- Frame of a guided air slide: bolts to a machine, guides two shafts, holds the cylinder between them. 1,000 a year.
- Datum: front face, mid-height, centre line; distances run rearward.
- Sleeve bearings 22.225 x 31.75 mm at x = ±34.925, from 4.0 to 35.75 and 65.1 to 96.8. They must pull out again. Snap-in bumpers fill the 4 mm outside them (bead 23.2 mm, about 2.5 deep).
- Cylinder: 21.6 mm shoulder at 40.4, 5/8-18 nose ahead of it, nut 19 mm across flats. Its clamps reach 18 mm sideways. A top port at 52.1 takes fittings 18 mm across.
- A 25.4 mm square coupler enters from the front.
- Base: holes at 40.4, x = ±19.05 (1/4 in screw from above, 5/16-24 from below); 3/16 in dowels at 49.8, x = ±23.0.
- Sides: #10-32 on 85.6 x 20.6, plus a middle pair.
- Thrust 157 N; stop blows about 800 N a bore.
- Room: 115 x 35 mm.

The loads are small; accurate bores and many holes settle the piece. It is milled from 6061-T6 and hard anodised, with seats, dowel holes and threads masked: a coat 0.05 thick would close a dowel hole by about 0.05, and the dowel has only 0.013 of play.

In plan it is an H, 104.6 x 100.8 x 31.75 mm. The front slot is 31.75 wide for the coupler, the rear one 38.6 for the clamps. A 12.7 mm radius scallop in the web clears the port's fitting.

Bearing seats of 22.18 give a press of 0.045. Between them the bore narrows to 15.9, which makes a shoulder yet leaves the bearing's end open to a puller. Grooves of 23.4 take the bumpers' beads.

The web keeps 5.6 mm between the cylinder's seat and the nut's spot face.

Side threads are 7.1 deep at the ends, where their drilled holes pass 1 mm from the bearing seats. The middle pair lies over the narrow bore and can go 9.4 deep.

The model, in CadQuery:

```python
"""Body."""

import cadquery as cq

IN = 25.4
NO10_32_D, NO10_32_DRILL = 0.19 * IN, 4.05
UNF_5_16_D, UNF_5_16_DRILL = 5 / 16 * IN, 6.9
SHAFT_SCREW_COUNTERBORE = 10.3
EDGE, LEAD_IN = 0.3, 0.5  # broken edges; chamfers at the bearing seats, and radii at the H's end corners
BODY_W, BODY_L, BODY_H = 4.12 * IN, 3.97 * IN, 1.25 * IN
SHAFT_XS = (-2.75 * IN / 2, 2.75 * IN / 2)
FRONT_SLOT_W, REAR_SLOT_W, SLOT_R = 1.25 * IN, 1.52 * IN, 3.2
WEB_FRONT, WEB_REAR = 1.31 * IN, 1.87 * IN
SCALLOP_AT, SCALLOP_R = 1.66 * IN, IN / 2  # room for a fitting in the front port
HEAD_SEAT_AT, HEAD_SEAT_D, NOSE_HOLE_D = 1.59 * IN, 22.2, 15.95  # the cylinder's seat
NUT_SEAT_D, NUT_SEAT = 24.0, 1.5
MOUNT_AT, MOUNT_XS, MOUNT_TAP = 1.59 * IN, (-0.75 * IN, 0.75 * IN), 0.62 * IN  # 1/4 screws from above, 5/16-24 from below
MOUNT_SINK = 6.6
DOWEL_D, DOWEL_DEPTH, DOWEL_OFFSET, DOWEL_XS = 0.188 * IN, 0.37 * IN, 0.37 * IN, (-0.906 * IN, 0.906 * IN)  # for 3/16 dowels from below
DOWEL_DRILL, DOWEL_DRILLED = 4.6, DOWEL_DEPTH + 0.6
SIDE_PITCH_L, SIDE_PITCH_H = 3.37 * IN, 0.81 * IN  # #10-32 pattern on the sides
SIDE_TAP_END, SIDE_TAP_MID, TAP_RUNOUT = 0.28 * IN, 0.37 * IN, 1.4
SHAFT_WAY_D, BEARING_SEAT_D = 5 / 8 * IN, 22.18  # room for a puller behind the bearing; a press of 0.045
BEAD_GROOVE_D, BEAD_GROOVE_AT, BEAD_GROOVE_W = 23.4, 2.0, 1.5
BEARING_L = 1.25 * IN
BUMPER_SPIGOT = 4.0
BEARING_SEAT_DEPTH = BUMPER_SPIGOT + BEARING_L


def body_blank():
    """The H, seen from above."""
    front_slot = cq.Workplane("XY").box(FRONT_SLOT_W, 2 * WEB_FRONT, BODY_H).edges("|Z").fillet(SLOT_R)
    rear_slot = (
        cq.Workplane("XY", origin=(0, -BODY_L, 0))
        .box(REAR_SLOT_W, 2 * (BODY_L - WEB_REAR), BODY_H)
        .edges("|Z")
        .fillet(SLOT_R)
    )
    scallop = (
        cq.Workplane("XY", origin=(0, -SCALLOP_AT - SCALLOP_R, 0))
        .circle(SCALLOP_R)
        .extrude(BODY_H / 2, both=True)
    )
    return (
        cq.Workplane("XY", origin=(0, -BODY_L, 0))
        .box(BODY_W, BODY_L, BODY_H, centered=(True, False, True))
        .cut(front_slot)
        .cut(rear_slot)
        .cut(scallop)
        .edges("|Z and (<Y or >Y)")
        .fillet(LEAD_IN)
    )


top = cq.Workplane("XY").workplane(offset=BODY_H / 2)
bottom = cq.Workplane(cq.Plane((0, 0, -BODY_H / 2), (-1, 0, 0), (0, 0, -1)))
front = cq.Workplane(cq.Plane((0, 0, 0), (1, 0, 0), (0, 1, 0)))
rear = cq.Workplane("XZ").workplane(offset=BODY_L)

body = body_blank().faces("<Z or >Z").edges().chamfer(EDGE)

# Guide bores: a bearing seat and a groove for the bumper's bead at each end
shafts = [(x, 0) for x in SHAFT_XS]
for end in (front, rear):
    body = (
        body.copyWorkplane(end)
        .pushPoints(shafts)
        .hole(SHAFT_WAY_D)
        .pushPoints(shafts)
        .cskHole(BEARING_SEAT_D, BEARING_SEAT_D + 2 * LEAD_IN, 90, BEARING_SEAT_DEPTH)
        .copyWorkplane(end.workplane(offset=-BEAD_GROOVE_AT))
        .pushPoints(shafts)
        .circle(BEAD_GROOVE_D / 2)
        .cutBlind(-BEAD_GROOVE_W)
    )

# Cylinder seat, and the spot face for its nut
body = (
    body.copyWorkplane(cq.Workplane("XZ").workplane(offset=WEB_REAR))
    .pushPoints([(0, 0)])
    .cboreHole(NOSE_HOLE_D, HEAD_SEAT_D, WEB_REAR - HEAD_SEAT_AT, WEB_REAR)
    .copyWorkplane(front.workplane(offset=-WEB_FRONT))
    .pushPoints([(0, 0)])
    .hole(NUT_SEAT_D, NUT_SEAT)
)

# Mounting and dowel holes
mounts = [(x, -MOUNT_AT) for x in MOUNT_XS]
dowels = [(x, -MOUNT_AT - DOWEL_OFFSET) for x in DOWEL_XS]
body = (
    body.copyWorkplane(top)
    .pushPoints(mounts)
    .hole(UNF_5_16_DRILL)
    .pushPoints(mounts)
    .cskHole(SHAFT_SCREW_COUNTERBORE, SHAFT_SCREW_COUNTERBORE + 2 * EDGE, 90, MOUNT_SINK)
    .copyWorkplane(top.workplane(offset=-MOUNT_SINK))
    .pushPoints(mounts)
    .cskHole(UNF_5_16_DRILL, UNF_5_16_DRILL + 2 * EDGE, 90, 2 * EDGE)
    .copyWorkplane(bottom)
    .pushPoints(mounts)
    .hole(UNF_5_16_D, MOUNT_TAP)
    .pushPoints(dowels)
    .cskHole(DOWEL_D, DOWEL_D + 2 * EDGE, 90, DOWEL_DEPTH)
    .pushPoints(dowels)
    .hole(DOWEL_DRILL, DOWEL_DRILLED)
)

# Six tapped holes in each side
for way in (-1, 1):
    side = cq.Workplane(cq.Plane((way * BODY_W / 2, -BODY_L / 2, 0), (0, 1, 0), (way, 0, 0)))
    for count, depth in ((2, SIDE_TAP_END), (1, SIDE_TAP_MID)):
        body = (
            body.copyWorkplane(side)
            .rarray(SIDE_PITCH_L, SIDE_PITCH_H, count, 2)
            .cboreHole(NO10_32_DRILL, NO10_32_D, depth, depth + TAP_RUNOUT)
        )

result = body
```
